Design the petrol tank of a long-endurance drone. It hangs in straps under the wing and must come out downward for service.

- At least 7 litres of two-stroke mix.
- Datum: x aft from the nose, y from the centreline, z up from the floor.
- Side plates: inner faces at y ±91. Belly opening: x 815.5 to 1,234.5, y ±88.5. Belly floor near z 198.
- Two cross bars above, undersides at z 376, centred at x 946 and 1,106 and 44 mm wide. A 20 mm strap hangs from each and goes round the tank.
- Fuel should lie close to x 1,020, so that burning it doesn't upset the balance.
- One expanding bung carries all hoses. It needs a 25 mm bore at the top, clear of the bars.
- 3 g, vibration, 0 to 40 °C.
- 100 a year.

A closed, seamless vessel is wanted at only 100 a year. Rotational moulding in HDPE makes it in one piece from a cheap tool; welded sheet would put seams in the fuel.

The body is 360 x 170 x 150 mm with a 3 mm wall. It clears each side of the belly opening by 3.5 mm and holds 8 litres. Its middle is at x 1,026, 6 mm from the wanted balance line. The body's edges have a 30 mm outside radius, which lets powder coat the corners evenly and gives the straps a smooth bend.

The neck is 30 mm across and 14 mm high. It stands 126 mm aft of the middle, and its rounded foot is 6 mm behind the rear bar, so it passes the bar as the tank drops. It is moulded closed and then drilled to 25 mm, because a moulded inner surface is too rough in size for a bung. That leaves a 2.5 mm wall round the bore.

The model, in build123d:

```python
"""Fuel tank. The origin is the middle of its body, at x 1,026, y 0, z 301 in the brief's datum; the axes run the same way."""

from build123d import *

TANK = (360, 170, 150)
TANK_R = 30
TANK_WALL = 3
NECK_AT, NECK_D, NECK_H, NECK_R, BUNG_D = (126, -32), 30, 14, 6, 25  # on top, above the fuel
LOW = (Align.CENTER, Align.CENTER, Align.MIN)
CUT = Mode.SUBTRACT
Z = Vector(0, 0, 1)


def boss(at, along, d, length, mode=Mode.ADD):
    with Locations(aim(at, along)):
        Cylinder(d / 2, length, align=LOW, mode=mode)


def drill(holes):
    """Holes as (mouth, direction, diameter, depth)."""
    for hole in holes:
        boss(*hole, mode=CUT)


def aim(at, along):
    return Plane(Vector(at), z_dir=Vector(along)).location


def tank_body(wall=0):
    top = TANK[2] / 2 - wall
    with BuildPart() as body:
        Box(*(v - 2 * wall for v in TANK))
        fillet(body.edges(), TANK_R - wall)
        boss((*NECK_AT, top), Z, NECK_D - 2 * wall, NECK_H)
        root, mouth = (edge for edge in body.edges().filter_by(GeomType.CIRCLE).sort_by(Axis.Z) if edge.is_closed)
        fillet(mouth, NECK_R - wall)
        fillet(root, NECK_R - TANK_WALL + wall)
    return body.part


TANK_PORT = ((*NECK_AT, TANK[2] / 2 + NECK_H + 1), -Z, BUNG_D, NECK_H + 6)

with BuildPart() as tank:
    add(tank_body())
    add(tank_body(TANK_WALL), mode=CUT)
    drill([TANK_PORT])

result = tank.part
```
